- Inside a hand vacuum, dusty air swirls round a motor tube toward the bin. This part closes the tube's open end, carries a mesh and a filter ahead of the fan, and comes off by hand so that the filter can be washed.
- Datum: the tube's end face, toward the bin positive.
- Tube: 50 mm bore, 53.2 mm outside at its end. Two opposite grooves, 3.6 long and 8 wide, are centred at -10.3; their floor is at radius 25.9.
- Mesh: steel thimble, 33.4 bore, 31 long. The bin stops its closed end at +56.
- Filter: pleated cone with a rubber rim 47 mm across, from -4 to -1, pointing into the mesh. A ring inside the tube backs the rim at -4 against the suction.
- Suction up to 30 kPa if the mesh clogs.
- Room: a bore of 37 mm radius; dirt must pass freely round the part.
- Annual quantity: 150,000.

The part is a hollow cone with a fit at each end, moulded in ABS, which also gives hooks that can flex many times.

A 4 mm spigot centres it in the tube and holds the filter's rim. Its own rim has a radius of 26.7 mm, flush with the tube except at the two hooks, so dirt finds hardly a step on its way to the bin. From there it narrows to a shoulder at +25, where the 31 mm mesh ends at +56. A short spigot grips the mesh by a few hundredths.

A clogged mesh pulls the part toward the tube with up to 0.03 x π x 26.7² = 67 N. The tube's end takes that, so the hooks only have to stop it falling off.

Two hooks, 5 mm wide, bite about 0.6 mm into the grooves. On a 10 mm arm 1.2 mm thick that means 1.1 % strain, and a fingernail can lift them. Windows under the hooks let a two-plate mould form the catches without slides.

The model, in FreeCAD:

```python
"""Cyclone, about the x axis. The tube's end face, the brief's datum, is at x = -36, and the bin lies toward -x."""

import math

import FreeCAD as App
import Part
from FreeCAD import Vector

DRAFT = 0.5
SIDES = (1, -1)  # left, right
TUBE_R = 25
TUBE_X0 = -36
MESH_X = -61
CLIP_L, CLIP_W, CLIP_R = 9, 5, 25.9  # hooks of the cyclone


def outline(points):
    """A polygon."""
    return Part.Face(Part.makePolygon(points + points[:1]))


def rect(x, y0, y1, z0, z1, radius=0):
    """A rectangle across the x axis; radius rounds its corners."""
    if not radius:
        corners = [Vector(x, y0, z0), Vector(x, y1, z0), Vector(x, y1, z1), Vector(x, y0, z1)]
        return Part.makePolygon(corners + corners[:1])
    r, k = radius, radius * (1 - math.sqrt(0.5))
    return Part.Wire([
        Part.LineSegment(Vector(x, y0 + r, z0), Vector(x, y1 - r, z0)).toShape(),
        Part.Arc(Vector(x, y1 - r, z0), Vector(x, y1 - k, z0 + k), Vector(x, y1, z0 + r)).toShape(),
        Part.LineSegment(Vector(x, y1, z0 + r), Vector(x, y1, z1 - r)).toShape(),
        Part.Arc(Vector(x, y1, z1 - r), Vector(x, y1 - k, z1 - k), Vector(x, y1 - r, z1)).toShape(),
        Part.LineSegment(Vector(x, y1 - r, z1), Vector(x, y0 + r, z1)).toShape(),
        Part.Arc(Vector(x, y0 + r, z1), Vector(x, y0 + k, z1 - k), Vector(x, y0, z1 - r)).toShape(),
        Part.LineSegment(Vector(x, y0, z1 - r), Vector(x, y0, z0 + r)).toShape(),
        Part.Arc(Vector(x, y0, z0 + r), Vector(x, y0 + k, z0 + k), Vector(x, y0 + r, z0)).toShape(),
    ])


def prism(y0, y1, z0, z1, start, end, taper=DRAFT, radius=0):
    """A rectangle drawn along the x axis from start to end, narrowing by its draft."""
    z0, z1 = sorted((z0, z1))
    d = abs(end - start) * math.tan(math.radians(taper))
    near = rect(start, y0, y1, z0, z1, radius)
    far = rect(end, y0 + d, y1 - d, z0 + d, z1 - d, radius - d if radius else 0)
    return Part.makeLoft([near, far], True, True)


def spun(profile):
    """A profile of (radius, height) turned about the x axis."""
    face = outline([Vector(x, r, 0) for r, x in profile])
    return face.revolve(Vector(0, 0, 0), Vector(1, 0, 0), 360)


x0 = TUBE_X0
outside = [(TUBE_R - 0.2, x0 + 4), (TUBE_R - 0.1, x0), (TUBE_R + 1.7, x0), (TUBE_R + 1.65, x0 - 1.6), (TUBE_R + 0.5, x0 - 1.7), (17.8, MESH_X + 1), (17.7, MESH_X), (16.74, MESH_X), (16.67, MESH_X - 4)]
part = spun([*outside, (15.2, MESH_X - 4), (15.4, MESH_X + 1), (TUBE_R - 1.7, x0 - 1), (TUBE_R - 1.5, x0 + 4)])

# The rim is flush with the motor tube, so that what comes in can reach the bin. Two hooks over windows; a fingernail lifts them to get at the filters
pads = [prism(-CLIP_W, CLIP_W, s * TUBE_R, s * (CLIP_R + 3), x0, x0 - 1.5, radius=1) for s in SIDES]
part = part.multiFuse(pads).removeSplitter()
tip, inner = x0 + CLIP_L, CLIP_R + 1
hook = [(x0 - 1, inner), (tip - 0.4, inner - 0.1), (tip - 0.2, CLIP_R + 0.2), (tip + 0.8, CLIP_R + 0.25), (tip + 2.8, inner + 0.1), (tip + 2.8, inner + 1), (x0 - 1, inner + 1.3)]
for s in SIDES:
    part = part.cut(prism(-CLIP_W / 2 - 0.4, CLIP_W / 2 + 0.4, s * (CLIP_R - 0.1), s * (inner + 0.1), x0 - 2, x0 + 0.5, 1))
hooks = []
for s in SIDES:
    side = outline([Vector(x, -CLIP_W, s * r) for x, r in hook]).extrude(Vector(0, 2 * CLIP_W, 0))
    hooks.append(side.common(prism(-CLIP_W / 2, CLIP_W / 2, -35, 35, x0 - 1, tip + 3, 1.5)))
part = part.multiFuse(hooks).removeSplitter()

result = part
Part.show(result)
```
